An upright actuator lifts the hitch pin. It needs something to hang from, and protection from trolleys, which come from astern. Datum: the pin's axis and the top of the upper jaw, a steel plate on which your part stands and to which it is welded.

The actuator's eye is 20 mm wide and hangs on a crosswise M6 bolt, 304.5 mm up. Its gearbox is 44 mm wide, from 60 mm ahead of the axis to 22 mm astern, 260 to 290 mm up. The motor hangs below it, ahead of the axis, down to 202 mm. The pin's head is 32 mm across.

Two M12 sensors look at the pin from the right, 13.5 and 151.5 mm up. On the left a hand knob with an 8 mm shank moves with the pin from 12.5 to 62.5 mm up.

A jammed pin pulls down with 500 N. 150 a year.

One U-shaped sheet does both jobs. It is 2.28 mm S235, laser cut flat and rolled round a mandrel to an inside radius of 19 mm. The closed side faces astern, toward the trolleys, and the open side gives access to the sensors' nuts. The actuator drops in through the open top.

The walls are 46 mm apart, 1 mm clear of the gearbox on each side. On the bolt, a spacer (46 - 20) / 2 = 13 mm long at each side of the eye keeps the actuator in the middle, and keeps the walls apart when the bolt is tightened. They reach 68 mm ahead of the axis at gearbox and motor, and only 28 mm lower down, where there is just the pin to cover.

The M6 bolt passes through both walls. With 250 N on each, the hole's edge sees 250 / (6 × 2.28) = 18 MPa, so the thin sheet needs no boss.

Two 12.5 mm holes on the right hold the sensors. A slot on the left, 10 mm wide and 62 mm long, gives the knob's shank its full travel. The upper front corners are cut off at 25 mm.

The part in build123d (millimetres):

```python
"""Actuator hood, in the robot's coordinates: the pin's axis is at x = 0, y = 570, and the jaw's top at z = 304.53; +y is astern, +x is left."""

import math
from build123d import *

STRAP = 2.28
PLATE = 9.53
DOWN = (Align.CENTER, Align.CENTER, Align.MAX)
STUD_HOLE = 12.5
LINEAR_ACTUATOR_RET = 155  # pin to pin, drawn in; with the stroke added when out
HITCH_Y = 570
JAW_Z = 259
JAW_GAP = 36
PIN_LIFT = 50
JAW_TOP = JAW_Z + JAW_GAP + PLATE
ROD_EYE_Z = 404
PIN_TOP = 414
PIN_KNOB = (20, 8, 38)
PIN_KNOB_Z = 317
PIN_SENSOR_Z = (318, PIN_TOP + PIN_LIFT - 8)
HOOD_HALF, HOOD_Y, HOOD_R, HOOD_TOP, HOOD_STEP, HOOD_CORNER = 23, (542, 502, 606), 19, 629, (452, 492), 25


def holes(points, diameter):
    with Locations(*points):
        Circle(diameter / 2, mode=Mode.SUBTRACT)


def drilled(places, diameter, depth):
    with Locations(*places):
        Cylinder(diameter / 2, depth, align=DOWN, mode=Mode.SUBTRACT)


def facing(point, way):
    return Plane(point, z_dir=way).location


def folded(line, thickness, radius):
    """The section of a bent sheet about its centre line, with that inside radius."""
    line = [Vector(p) for p in line]
    ways = [(b - a).normalized() for a, b in zip(line, line[1:])]
    pairs = list(zip([ways[0], *ways], [*ways, ways[-1]]))
    mitres = [Vector(-(a + b).Y, (a + b).X) * thickness / 2 / (1 + a.dot(b)) for a, b in pairs]
    with BuildSketch() as section:
        Polygon(*[p - m for p, m in zip(line, mitres)], *[p + m for p, m in zip(line, mitres)][::-1], align=None)
        for p, m, (a, b) in list(zip(line, mitres, pairs))[1:-1]:
            inward = m * math.copysign(1, a.cross(b).Z)
            fillet(section.vertices().sort_by_distance(p + inward)[0], radius)
            fillet(section.vertices().sort_by_distance(p - inward)[0], radius + thickness)
    return section.sketch


ACTUATOR_TOP = ROD_EYE_Z + PIN_LIFT + LINEAR_ACTUATOR_RET

front, wide, back = HOOD_Y
x = HOOD_HALF + STRAP / 2
with BuildPart() as hood:
    extrude(Plane.XY.offset(JAW_TOP) * folded([(-x, wide), (-x, back), (x, back), (x, wide)], STRAP, HOOD_R), amount=HOOD_TOP - JAW_TOP, dir=(0, 0, 1))
    with BuildSketch(Plane.YZ):
        Polygon((front, JAW_TOP), (back + 5, JAW_TOP), (back + 5, HOOD_TOP), (wide + HOOD_CORNER, HOOD_TOP), (wide, HOOD_TOP - HOOD_CORNER), (wide, HOOD_STEP[1]), (front, HOOD_STEP[0]), align=None)
        holes([(HITCH_Y, ACTUATOR_TOP)], 6.4)
    extrude(amount=2 * x, both=True, mode=Mode.INTERSECT)
    with BuildSketch(Plane.YZ):  # for the pin's knob
        with Locations((HITCH_Y, PIN_KNOB_Z + PIN_LIFT / 2)):
            SlotCenterToCenter(PIN_LIFT + 2, PIN_KNOB[1] + 2, rotation=90)
    extrude(amount=2 * x, mode=Mode.SUBTRACT)
    drilled([facing((-HOOD_HALF - STRAP, HITCH_Y, z), (-1, 0, 0)) for z in PIN_SENSOR_Z], STUD_HOLE, STRAP)

result = hood.part
```
